An oil pan hangs under a sewing head and catches what drips from its shafts. It is a folded trough, and this piece closes one end of it.
- The trough is 1 mm stainless sheet, 208 mm wide and 40 mm deep outside, 1,055 mm long. Its lower edges are bent to an outside radius of 2 mm.
- The piece lies against the trough's cut end and must not stand out past its sides or floor.
- It holds back at least 10 mm of oil; above that the end may stay open.
- A drain in the floor, 78 mm away, empties the pan into a bottle.
- The joint stays oil-tight for the life of the machine.
- Yearly need: 20.

An oil-tight joint that is never opened suggests welding, so the end is of the trough's own material and thickness: 1 mm stainless steel 304. Sheet of equal thickness melts evenly along the seam.

It is a flat laser-cut plate, 208 mm wide like the outside of the trough. Its lower corners have the 2 mm radius of the bends, so the edges line up all the way round. The upper corners get the same radius and leave no sharp point.

The plate is 20 mm high, half the trough's depth. That leaves 19 mm above the floor, where 10 is asked. Filled so far, the trough would hold 19 x 206 x 1,055 mm, about 4 litres, far more than drips before the drain takes it away. A higher plate would only add weld.

The model, in CadQuery:

```python
"""Right pan end."""

import cadquery as cq

PAN_HALF = 104
PAN_DEPTH = 40
PAN_T = 1


def pan_end(top):
    return (
        cq.Workplane("XY")
        .center(0, (top - PAN_DEPTH) / 2)
        .rect(2 * PAN_HALF, top + PAN_DEPTH)
        .extrude(PAN_T)
        .edges("|Z")
        .fillet(2 * PAN_T)
    )


result = pan_end(-PAN_DEPTH / 2)
```
